On the tail of a 6 mm steel tensioner arm, a peg is needed to hold the hook of an extension spring. The spring is 28 mm in outside diameter, of 4 mm wire, and pulls 340 N parallel to the arm's upper face, which is the datum. Its coils begin at the arm's edge and must not rub on it as the arm swings. The hook is put on slack by hand and may not climb off under vibration. Dust and damp reach it. Each mower has one, so 300 are made a year.

The spring's radius sets the height. With the hook 17 mm above the arm, the coils clear it by 17 - 14 = 3 mm.

I use a 12 mm round peg, 24 mm long, with a groove 5 mm wide and 8 mm in diameter centred at that height. The 4 mm wire drops into it. The groove's shoulders stand 2 mm proud on each side, and the 4.5 mm head above it keeps the hook from climbing off.

At the root the moment is 340 x 17 = 5,780 N mm, over a modulus of 170 mm³: 34 MPa. S235 is ample, and it welds readily to the arm. The peg is grooved, chamfered and parted off from bar in one go.

The part in build123d (millimetres):

```python
"""Spring post."""

from build123d import *

BASE = (Align.CENTER, Align.CENTER, Align.MIN)
LEAD = 0.5  # chamfer round the top of the head
SPRING_POST = (12, 24)
SPRING_NECK = 8
SPRING_NECK_Z = 17


def turn(*points, mode=Mode.ADD):
    """Revolves a half section of (radius, z) about Z."""
    with BuildSketch(Plane.XZ) as half:
        Polygon(*points, align=None)
    revolve(half.sketch, Axis.Z, mode=mode)


def rims(part, *circles):
    """The round edges at (diameter, z)."""
    return [e for e in part.edges().filter_by(GeomType.CIRCLE) if any(abs(2 * e.radius - d) < 0.01 and (e.arc_center - Vector(0, 0, z)).length < 0.01 for d, z in circles)]


SPRING_NECK_W = 5

low, high = SPRING_NECK_Z - SPRING_NECK_W / 2, SPRING_NECK_Z + SPRING_NECK_W / 2
with BuildPart() as post:
    Cylinder(SPRING_POST[0] / 2, SPRING_POST[1], align=BASE)
    chamfer(rims(post, SPRING_POST), LEAD)
    turn((SPRING_NECK / 2, low), (SPRING_POST[0], low), (SPRING_POST[0], high), (SPRING_NECK / 2, high), mode=Mode.SUBTRACT)

result = post.part
```
